This is the main frame of a small quadcopter and carries everything else. Datum: craft centre, nose toward -y.

- Motors, 17.8 mm across, stand on top at (±53, ±53). Each has four M2 screws on a 9 mm circle, set 45 degrees from the arm's line, and a 3 mm shaft clip that turns below its mounting face.
- M2 posts at (±9, -21) and (±10, 24.5).
- Circuit boards: M2 on 25.5 mm and 20 mm squares about the centre.
- Two upright 2 mm plates at x = ±8, with tabs from y = -32 to -26, 2.8 mm deep.
- Motor plugs, about 3 x 5 mm, pushed in from below at (±13.5, ±4.8).
- A button above the centre, reached from below.
- A 15 mm strap round the middle holds the pack; it pulls with 7 N.
- Each motor lifts with 4 N. Falls of 2 m onto grass are routine.
- Mass matters. 3,000 a year.

Thrust is small and falls are not, so I want one stiff piece without joints: 3 mm 7075-T6, milled and anodised. The arms are 5 mm wide. A groove 2.5 mm wide and 1.8 mm deep under each saves mass, and 4 N still gives only 22 MPa where the arm begins to widen, 24 mm from the motor axis. A fall is the harder load. With yield at about 500 MPa, an upward blow on the arm's tip, 37 mm from that section, bends the arm for good at about 60 N; without the groove it would take about 100 N. I have no sum that keeps a 2 m fall below 60 N, so drop a loaded craft 2 m onto grass, one arm first, before the groove is settled. If the arm stays bent, leave the groove out and drop again: nothing shows yet that 100 N is enough either, and an arm that still bends must be made wider. The model still has the groove and the 5 mm arms.

Toward the centre the two arms on each side fork round a shared window, through which their motor plugs pass. The arm's tip runs 4 mm beyond the motor, so the plate takes a knock before the motor does. A 4.2 mm hole clears the turning clip.

The strap has two slots, 17 x 2.5 mm, with an 11 mm web between them; a window in that web reaches the button once the strap is drawn out. Two pockets, 2 mm deep, lighten the deck. Tab mortises have 0.2 mm of play and round corner reliefs, because a cutter leaves no square corner. Grooves and the lower rims of the strap slots are cut from below, everything else from above.

The strap bends round the rims of its slots, above and below, and would chafe on sharp ones until it lets the pack go. So both rims of each slot are broken by 0.4 mm, the lower ones while the plate lies turned over for the grooves.

The part in build123d (millimetres):

```python
"""Bottom plate."""

from math import cos, radians, sin
from build123d import *

M2_CLEAR = 2.2
STRAP_WEB = 11
STRAP_SLOT_W = 2.5
STRAP_SLOT_L = 17
DIAGONAL = 150
REACH = DIAGONAL / 2
BOTTOM_T = 3
SIDE_T = 2
EDGE_BREAK = 0.4
SIDES = (1, -1)
FRONT_POSTS = [(s * 9, -21) for s in SIDES]
REAR_POSTS = [(s * 10, 24.5) for s in SIDES]
POSTS = FRONT_POSTS + REAR_POSTS
STACK_PITCH, SMALL_PITCH = 25.5, 20  # the 25.5 x 25.5 and 20 x 20 M2 board patterns
STACK, SMALL_STACK = ([(sx * pitch / 2, sy * pitch / 2) for sy in (-1, 1) for sx in SIDES] for pitch in (STACK_PITCH, SMALL_PITCH))
ARM_W, FORK_AT, WAIST_X = 5, 48, 19.8
NOSE = [(4.5, -24, 2), (4.5, -35, 1), (11.4, -35, 1.5), (12.4, -16, 1.5)]
TAIL = [(10.5, 14, 1.5), (10.5, 19, 3), (13.2, 25, 2), (7.5, 31.5, 2)]
TAIL_NOTCH = (0, 16.5, 2)
ARM_END = [(-9, ARM_W / 2, 4), (-4.6, 8.2, 3), (0.6, 5, 5), (5.6, 7.4, 0.6)]
BUMPER = (14.6, 0, 3)
BUMPER_SLOT_AT, BUMPER_SLOT_L, BUMPER_SLOT_W = 8, 4, 3
FORK_WINDOW = [(10, -5.6, 2), (28.6, -25.8, 1), (16, 0, 3), (28.6, 25.8, 1), (10, 5.6, 2)]
MOTOR_PCD, CLIP_HOLE = 9, 4.2
DECK_WINDOWS = [*[(s * (STRAP_WEB + STRAP_SLOT_W) / 2, 0, STRAP_SLOT_W, STRAP_SLOT_L, 0.8) for s in SIDES], (0, 0, 7, 14, 2)]
DECK_POCKETS, POCKET_DEPTH = [(0, -16.25, 13, 11.5, 2), (0, 13.75, 14, 6.5, 2)], 2
GROOVE_FROM, GROOVE_TO, GROOVE_W, GROOVE_DEPTH = 26, 67, 2.5, 1.8
CAMERA_W = 14
FOOT_TAB = (-32, -26)
TAB_PLAY = 0.2
RELIEF_D = 1.2


def turned(point, angle):
    x, y, *rest = point
    a = radians(angle)
    return (x * cos(a) - y * sin(a), x * sin(a) + y * cos(a), *rest)


def mirrored(half):
    return [(-x, *rest) for x, *rest in reversed(half)]


def rounded(corners):
    """A face from corners (x, y, radius)."""
    with BuildSketch(mode=Mode.PRIVATE) as sketch:
        with BuildLine():
            FilletPolyline(*[c[:2] for c in corners], radius=[c[2] for c in corners], close=True)
        make_face()
    face = sketch.face()
    return face if face.normal_at().Z > 0 else -face


def tab_slot(tab):
    """The mortise for a side plate's tab, with round reliefs in its corners."""
    width, length = SIDE_T + TAB_PLAY, tab[1] - tab[0] + TAB_PLAY
    with BuildSketch(mode=Mode.PRIVATE) as slot:
        with Locations(*[(s * (CAMERA_W + SIDE_T) / 2, sum(tab) / 2) for s in SIDES]):
            Rectangle(width, length)
            with GridLocations(width - RELIEF_D * 0.7, length - RELIEF_D * 0.7, 2, 2):
                Circle(RELIEF_D / 2)
    return slot.sketch


def opening(x, y, width, length, radius):
    return rounded([(x + sx * width / 2, y + sy * length / 2, radius) for sx, sy in ((-1, -1), (1, -1), (1, 1), (-1, 1))])


def arm_corners(bearing, fork_first):
    side = [(REACH + u, v, r) for u, v, r in ARM_END]
    end = [(u, -v, r) for u, v, r in side] + [(REACH + BUMPER[0], *BUMPER[1:])] + side[::-1]
    end = [(FORK_AT, -ARM_W / 2, 20), *end] if fork_first else [*end, (FORK_AT, ARM_W / 2, 20)]
    return [turned(c, bearing) for c in end]


MOTOR_BOLTS = [turned((MOTOR_PCD / 2, 0), 45 + 90 * k) for k in range(4)]

half = [*NOSE, *arm_corners(-45, False), (WAIST_X, 0, 3), *arm_corners(45, True), *TAIL]
with BuildPart() as plate:
    with BuildSketch():
        add(rounded([*half, TAIL_NOTCH, *mirrored(half)]))
        add([rounded(FORK_WINDOW), rounded(mirrored(FORK_WINDOW))], mode=Mode.SUBTRACT)
    extrude(amount=BOTTOM_T)
    chamfer(plate.edges().group_by(Axis.Z)[-1], EDGE_BREAK)
    with BuildSketch():
        add(tab_slot(FOOT_TAB))
        add([opening(*window) for window in DECK_WINDOWS])
        with Locations(*POSTS, *STACK, *SMALL_STACK):
            Circle(M2_CLEAR / 2)
        with PolarLocations(REACH, 4, 45):
            Circle(CLIP_HOLE / 2)
            with Locations(*MOTOR_BOLTS):
                Circle(M2_CLEAR / 2)
            with Locations((BUMPER_SLOT_AT, 0)):
                SlotOverall(BUMPER_SLOT_L, BUMPER_SLOT_W)
    extrude(amount=BOTTOM_T, mode=Mode.SUBTRACT)
    # The strap bends round its slots' rims, so both the lower and the upper ones are broken
    levels = plate.edges().group_by(Axis.Z)
    chamfer([e for e in [*levels[0], *levels[-1]] if abs(abs(e.center().X) - (STRAP_WEB + STRAP_SLOT_W) / 2) < STRAP_SLOT_W
             and abs(e.center().Y) < STRAP_SLOT_L / 2 + 0.01], EDGE_BREAK)
    with BuildSketch(Plane.XY.offset(BOTTOM_T)):
        add([opening(*pocket) for pocket in DECK_POCKETS])
    extrude(amount=-POCKET_DEPTH, mode=Mode.SUBTRACT)
    with BuildSketch():
        with PolarLocations((GROOVE_FROM + GROOVE_TO) / 2, 4, 45):
            SlotCenterToCenter(GROOVE_TO - GROOVE_FROM, GROOVE_W)
    extrude(amount=GROOVE_DEPTH, mode=Mode.SUBTRACT)

result = plate.part
```
